An electronics tray behind a wheelchair's seat is open at the top, front and rear and needs a cover against rain and splashes that also carries the 2.8 kg battery and its dock; 300 are made a year. The tray is 159 mm long and 440 mm wide over its 2 mm end walls, its wall tops are 52 mm above its underside, and a sealing tape 5 mm wide, squeezed to 1 mm, goes between tray and cover along every edge. From the cover's centre (x down the slope, y right), M4 screws go into rails at x = ±73, y = ±190, and the dock has M4 threads at x = -13 and 51, y = ±90.

The cover must close three sides, so I fold one 2 mm sheet of 5052-H32 into a channel whose front and rear walls hang down.

- **Length:** 165 mm outside leaves 161 mm inside, 1 mm more than the tray at each end for the squeezed tape.
- **Width:** 446 mm. The top overhangs each end wall by 3 mm, which with the 2 mm wall gives the tape its 5 mm.
- **Depth:** 57 mm, so the walls end 2 mm below the tray's underside and water drips off clear of the joint.

The top is one unbroken sheet apart from eight 4.5 mm screw holes. The four rail holes end only about 3 mm from where the bends start, and would be pulled oval if cut in the flat; they are drilled after folding.

The model, in CadQuery:

```python
"""Box lid. Its top is z = 0."""

import cadquery as cq

CLEAR = {3: 3.4, 4: 4.5, 5: 5.5, 6: 6.6, 8: 9}
GASKET = (5, 1.5)

BOX_L = 165
BOX_W = 440
BOX_H = 55
BOX_T = 2
BOX_RAIL_X = (-73, 73)
LID_SCREWS = (-190, 190)
BATTERY_X = 19
DOCK_SCREWS = [(a, b) for a in (-32, 32) for b in (-90, 90)]

BEND_R = BOX_T
LID_W = BOX_W + 2 * (GASKET[0] - BOX_T)
LID_H = BOX_H + 2
ROOF_HOLES = [*[(x, y) for x in BOX_RAIL_X for y in LID_SCREWS], *[(BATTERY_X + x, y) for x, y in DOCK_SCREWS]]


def block(length, height):
    """A block that stands on the lid's lower edge, with its long top edges free to round."""
    return cq.Workplane("XY", origin=(0, 0, -LID_H)).box(length, LID_W, height, centered=(True, True, False))


inside = block(BOX_L - 2 * BOX_T, LID_H - BOX_T).edges("|Y and >Z").fillet(BEND_R)

part = (
    block(BOX_L, LID_H)
    .edges("|Y and >Z")
    .fillet(BEND_R + BOX_T)
    .cut(inside)
    .faces(">Z")
    .workplane(origin=(0, 0, 0))
    .pushPoints(ROOF_HOLES)
    .hole(CLEAR[4])
)

result = part
```
